- 1,600 a year, eight in each machine.
- Holds a roller's bearing away from the plate that carries it, on an M8 screw that clamps everything together.
- Distance from the bearing's inner ring to the plate: 10.5 mm.
- Bearing: 608, bore 8, inner ring 12.5 mm across at its face. The outer ring and a circlip with an 18 mm opening, narrowed to about 14.6 mm at its two lugs, turn around the spacer and must not be touched.
- Load: up to 420 N on the roller, whose middle stands 14 mm from the plate.
- Rain and grit.

The spacer may touch only the bearing's inner ring, so its outside is 12 mm, just under the ring's 12.5. That also leaves 3 mm to the circlip's ring and about 1.3 mm to its lugs. The bore of 8.2 mm slides over the M8 screw with little play and keeps the spacer central.

The roller's load bends the joint by 420 N × 14 mm = 5.9 N m. On the end face, 11.4 by 8.2 mm inside its broken edges, that is 55 MPa. About 2.7 kN of clamping keeps the faces closed, which an M8 screw gives easily.

Length is the size that matters: 10.5 mm, with square ends. So it is turned from bright free-cutting bar, bored and parted off, with 0.3 mm broken off the outer edges. Zinc plating protects it from the rain.

CAD program (FreeCAD, mm):

```python
"""Short spacer."""

import FreeCAD as App
import Part
from FreeCAD import Vector

EDGE_BREAK = 0.3
SIDE_X = 84
ROLLER_BEARING = (8, 22, 7)
LOAD_ROLLER_X = 70
SPACER_D = 12
SPACER_BORE = 8.2
SHORT_SPACER = SIDE_X - LOAD_ROLLER_X - ROLLER_BEARING[2] / 2
outside = SPACER_D
bore = SPACER_BORE
length = SHORT_SPACER

tube = Part.makeCylinder(outside / 2, length)
rims = [e for e in tube.Edges if isinstance(e.Curve, Part.Circle)]
tube = tube.makeChamfer(EDGE_BREAK, rims)
tube = tube.cut(Part.makeCylinder(bore / 2, length + 2, Vector(0, 0, -1)))

result = tube
Part.show(result)
```
